One of two side plates between which a robot's tool flips 90 degrees. Datum: the flip axis; (behind, above) in mm.

- Flip pin: 16 mm, at (0, 0).
- Air cylinder's swivel: bush 12 mm outside, 10 mm long, at (24, 199). Half of 1530 N.
- Adapter on top, at height 211: two M6 screws from above at 0 and 48 behind, and a 4 mm locating pin at 36.
- Two stop bars, 16 mm square, on M6 screws at (66, 7) and (0, 50).
- Outer face: M4 screws at heights 111 and 163, both 3 and 45 behind; and at (24, 107) and (24, 167).
- The tool plate is wider than the wrist. Its back swings 20 mm from the axis, from below to in front.
- The tool loads both plates together with 41 N m. 60 a year.

The M6 threads in the top edge set the thickness: 10 mm leaves 2 mm of metal on each side of them, and it matches the swivel's bush. Stress is no issue. Half of 41 N m on a section 66 mm deep and 10 mm thick gives about 3 MPa.

The lower front corner follows the tool plate's swing. The edges stay 18 mm from the flip axis below and in front, and the corner is rounded at 17 mm, so the plate's back clears it at every angle. Above that the cheek is a plain strip 66 mm wide, centred on the cylinder. An ear at the rear reaches out to the lower stop bar.

Pivot and bush holes are reamed in one clamping, because their distance sets the crank's geometry. The pin hole in the top edge is 3.98 mm, for a press fit.

The piece is milled from 6061 flat bar and anodised.

The part in FreeCAD (millimetres):

```python
"""Right wrist cheek."""

import math

import FreeCAD as App
import Part
from FreeCAD import Vector

UP = Vector(0, 0, 1)
RIGHT = Vector(1, 0, 0)


def row(middle, count, pitch):
    return [middle + (k - (count - 1) / 2) * pitch for k in range(count)]


def grid(us, vs):
    return [(u, v) for u in us for v in vs]


PITCH = {3: 0.5, 4: 0.7, 5: 0.8, 6: 1, 8: 1.25, 10: 1.5, 12: 1.75, 20: 2.5}
CLEARANCE = {3: 3.4, 4: 4.5, 5: 5.5, 6: 6.6, 8: 9, 10: 11, 12: 13.5, 20: 22}
PIN_D = 4
PIN_L = 10
DOWEL_FIT = 0.02  # a dowel is pressed into a hole this much smaller, and slides into one this much larger
PIN_SEAT = round(PIN_D - DOWEL_FIT, 2)
TUBE_FROM = 456
ADAPTER_T = 12
ADAPTER_POCKET = 2
ADAPTER_TOP = TUBE_FROM + ADAPTER_POCKET
FORK_GAP, FORK_T, FORK_W, FORK_TOP = 79, 10, 66, ADAPTER_TOP - ADAPTER_T
FORK_HOLES, FORK_PINS = grid(row(0, 2, FORK_GAP + FORK_T), row(0, 2, 48)), grid(row(0, 2, FORK_GAP + FORK_T), [12])
HEAD_T = 16
HEAD_GAP = 4
HEAD_Z = FORK_TOP - HEAD_GAP - HEAD_T
TRUNNION_Z = HEAD_Z + HEAD_T / 2
CRANK_Y = 24
PIVOT_Y = -CRANK_Y
PIVOT_Z = 235
PIVOT_D = 16
TRUNNION_BUSH_D = 12
FLIP_R = 17
TIE_SIZE = 16
TIES = ((66, 7), (0, 50))
EJECTOR_YS = (-21, 21)
EJECTOR_Z = 372
EJECTOR_HOLE_ZS = (-26, 26)
OUTLET_Z = 372
OUTLET_HOLE_ZS = (-30, 30)


def tap_drill(m):
    return {8: 6.8, 12: 10.2}.get(m, m - PITCH[m])


def on(way, level, points):
    """Places on the face that looks that way and lies at that level; a point gives the two other coordinates, in the order x, y, z."""
    k = [abs(v) for v in way].index(1)
    return [(Vector(*p[:k], level, *p[k:]), way) for p in points]


def shifted(points, u=0, v=0):
    return [(a + u, b + v) for a, b in points]


def drill(places, d, depth):
    return [Part.makeCylinder(d / 2, depth, p, way * -1) for p, way in places]


def clear(places, m, depth):
    return drill(places, CLEARANCE[m], depth)


def tap(places, m, depth):
    """A blind thread; its drill goes three pitches deeper. A through thread is drawn as a plain hole."""
    return drill(places, m, depth) + drill(places, tap_drill(m), depth + 3 * PITCH[m])


def seat(places, d, depth, lead=0.5):
    """A reamed or bored hole with a lead-in."""
    return drill(places, d, depth) + [Part.makeCone(d / 2 + lead, d / 2, lead, p, way * -1) for p, way in places]


def outline(*corners):
    """A face in y, z through corners (u, v) or (u, v, radius)."""
    points = [Vector(0, c[0], c[1]) for c in corners]
    pieces = []  # start, middle and end of each rounding, or a single sharp corner
    for k, corner in enumerate(corners):
        p = points[k]
        if len(corner) < 3:
            pieces.append([p])
            continue
        radius = corner[2]
        back = (points[k - 1] - p).normalize()
        ahead = (points[(k + 1) % len(points)] - p).normalize()
        half = back.getAngle(ahead) / 2
        inward = (back + ahead).normalize()
        reach = radius / math.tan(half)
        middle = p + inward * (radius / math.sin(half) - radius)
        pieces.append([p + back * reach, middle, p + ahead * reach])
    edges = []
    for k, piece in enumerate(pieces):
        if len(piece) == 3:
            edges.append(Part.Arc(*piece).toShape())
        edges.append(Part.LineSegment(piece[-1], pieces[(k + 1) % len(pieces)][0]).toShape())
    return Part.Face(Part.Wire(edges))


EJECTOR_SCREWS, OUTLET_SCREWS = shifted(grid(EJECTOR_YS, EJECTOR_HOLE_ZS), 0, EJECTOR_Z), shifted(grid([0], OUTLET_HOLE_ZS), 0, OUTLET_Z)

front, rear, top, r, t = -PIVOT_Y - FORK_W / 2, -PIVOT_Y + FORK_W / 2, FORK_TOP - PIVOT_Z, FLIP_R + 1, FORK_T
ear = TIES[0][0] + TIE_SIZE / 2 + 1
cheek = outline((-r, -r, r - 1), (rear, -r, 10), (ear, -4, 8), (ear, r, 8), (rear, 2 * r, 12), (rear, top), (front, top), (front, r + 16, 12), (-r, r - 4, 12)).extrude(RIGHT * t)
holes = seat(on(RIGHT, t, [(0, 0)]), PIVOT_D, t)
holes += seat(on(RIGHT, t, [(-PIVOT_Y, TRUNNION_Z - PIVOT_Z)]), TRUNNION_BUSH_D, t)
holes += clear(on(RIGHT, t, TIES), 6, t)
holes += tap(on(UP, top, grid([t / 2], [v - PIVOT_Y for u, v in FORK_HOLES if u > 0])), 6, 15)
holes += drill(on(UP, top, [(t / 2, FORK_PINS[0][1] - PIVOT_Y)]), PIN_SEAT, PIN_L / 2 + 2)
holes += drill(on(RIGHT, t, shifted(EJECTOR_SCREWS + OUTLET_SCREWS, -PIVOT_Y, -PIVOT_Z)), 4, t)

result = cheek.cut(holes).removeSplitter()
Part.show(result)
```
